Where a servo's flat lead leaves its case, something must keep out splashes, hold the lead against tugs and stop it bending sharply at the wall. The lead has three 1.2 mm cores side by side at 1.2 mm pitch, joined by webs 0.5 mm high. Measured from the lead's axis, it passes a notch 5.2 mm wide and 2.8 mm high, centred on that axis, in a wall 1.6 mm thick; behind the wall is a pocket 7.2 mm wide that reaches 2.0 mm below the axis and 1.8 mm above, with 1.2 mm corner radii. The case parts 0.8 mm below the axis, so the piece is laid in before the cover closes. The seal in that joint is a 0.6 mm cord whose two ends butt on the piece, one at each side of the pocket. Inside, the lead is soldered to the control board and bedded there in silicone. Outside, up to 7 mm is free, but the end must give when the servo is tilted into its frame. Needed: 30,000 a year.

Sealing, gripping and bending all call for something soft, so it is injection moulded in TPE, with a slide for the lead's passage.

The neck is 5.5 × 3.1 mm and the anchor 7.5 × 4.1 mm at their free sizes, 0.15 mm a side over their notch and pocket. Closing the case squeezes them, which seals the wall, presses the anchor's sides on the ends of the joint's seal and tightens the passage on the cores. The passage follows the lead's outline, with webs 0.5 mm high between the cores, so no open channel is left beside them.

The anchor is wider than the notch by 1 mm on each side once fitted, and that shoulder keeps a tug from drawing the grommet out. The lead itself is held in the passage by friction alone; what that doesn't hold goes to the silicone at the board, and then to the solder. Outside, a flange of 6 × 3.9 mm covers the notch's edges. A nose 4 mm long tapers from 6 × 3 to 4.6 × 2 mm, so it gets more flexible toward its tip and spreads the lead's bend. In all it stands out 5.1 mm.

The part in CadQuery (millimetres):

```python
"""Grommet."""

import cadquery as cq

EDGE = 0.15  # taken off the anchor's corner radius, so that its corners fill the pocket's
LEDGE = 4.3
TRACK_RELIEF = 0.7
FLOOR = 1.2
LEAD_Z, CORE_D = 3.2, 1.2
GROMMET_W, GROMMET_H, GROMMET_FLANGE = 6, 3.9, 1.1
NOSE_L, NOSE_ROOT_H, NOSE_TIP_W, NOSE_TIP_H = 4, 3, 4.6, 2
NECK_W, NECK_H, NECK_L = 5.2, 2.8, 1.6
ANCHOR_W, ANCHOR_L, ANCHOR_R = 7.2, 1.4, 1.2
ANCHOR_TOP = LEDGE + TRACK_RELIEF
GROMMET_SQUEEZE, LEAD_WEB = 0.15, 0.5  # a side: neck and anchor seal in their notch and grip the lead


def grommet_body():
    """Origin: the middle of the face that lies on the case; the nose points to -X."""
    flange = cq.Workplane("YZ").rect(GROMMET_W, GROMMET_H).extrude(-GROMMET_FLANGE)
    nose = (
        cq.Workplane("YZ")
        .workplane(offset=-GROMMET_FLANGE)
        .rect(GROMMET_W, NOSE_ROOT_H)
        .workplane(offset=-NOSE_L)
        .rect(NOSE_TIP_W, NOSE_TIP_H)
        .loft()
    )
    # Neck and anchor, at their free sizes
    neck = (
        cq.Workplane("YZ")
        .rect(NECK_W + 2 * GROMMET_SQUEEZE, NECK_H + 2 * GROMMET_SQUEEZE)
        .extrude(NECK_L)
    )
    anchor = (
        cq.Workplane("XY", origin=(NECK_L, 0, FLOOR - GROMMET_SQUEEZE - LEAD_Z))
        .box(
            ANCHOR_L,
            ANCHOR_W + 2 * GROMMET_SQUEEZE,
            ANCHOR_TOP - FLOOR + 2 * GROMMET_SQUEEZE,
            centered=(False, True, False),
        )
        .edges("|Z and <X")
        .fillet(ANCHOR_R - GROMMET_SQUEEZE - EDGE)
    )
    return flange.union(nose).union(neck).union(anchor)


def lead_section():
    """Section of the flat lead: three cores and the webs between them."""
    return (
        cq.Sketch()
        .rect(2 * CORE_D, LEAD_WEB)
        .rarray(CORE_D, CORE_D, 3, 1)
        .circle(CORE_D / 2)
        .reset()
        .clean()
    )


lead = cq.Workplane("YZ").placeSketch(lead_section()).extrude(GROMMET_FLANGE + NOSE_L, both=True)

result = grommet_body().cut(lead)
```
